At each hip and knee of the exoskeleton a flat metal disc, 94 mm across, turns beside the wearer's leg. We want something soft between the two. The disc's face has six flush screws on a 40 mm circle and a 24 mm hole in the middle. Next to it, starting 48 mm from the axis, lies the edge of a fixed lid, which the new part must not rub on.

It carries no structural load, only the leg leaning on it. Both hips together may lose no more than 20 mm of clear width. Staff must be able to take it off for cleaning and put it back without tools, and the screws behind it must stay reachable. We need 120 a year.

This is a plain disc of foam, cut from sheet, with no shape that would call for a mould. At 92 mm across it stays 1 mm inside the metal disc all round, so it turns with the disc and cannot touch the lid's edge. It has no holes: the screws lie flush, and the foam bridges the opening in the middle.

The thickness is 8 mm. Two of them take 16 mm of the hips' width, which leaves 4 of the 20 allowed for the tape behind them, and there is still some depth to give under a bony hip or knee. Hook-and-loop tape holds the pad, so it peels off for cleaning or to reach the screws. It must be a low-profile tape, at most 2 mm thick when closed: ordinary tape of about 3 mm would bring the two hips to 22 mm.

CAD program (CadQuery, mm):

```python
"""Joint pad."""

import cadquery as cq

PAD_D = 92
PAD_T = 8

result = cq.Workplane("XY").circle(PAD_D / 2).extrude(PAD_T)
```
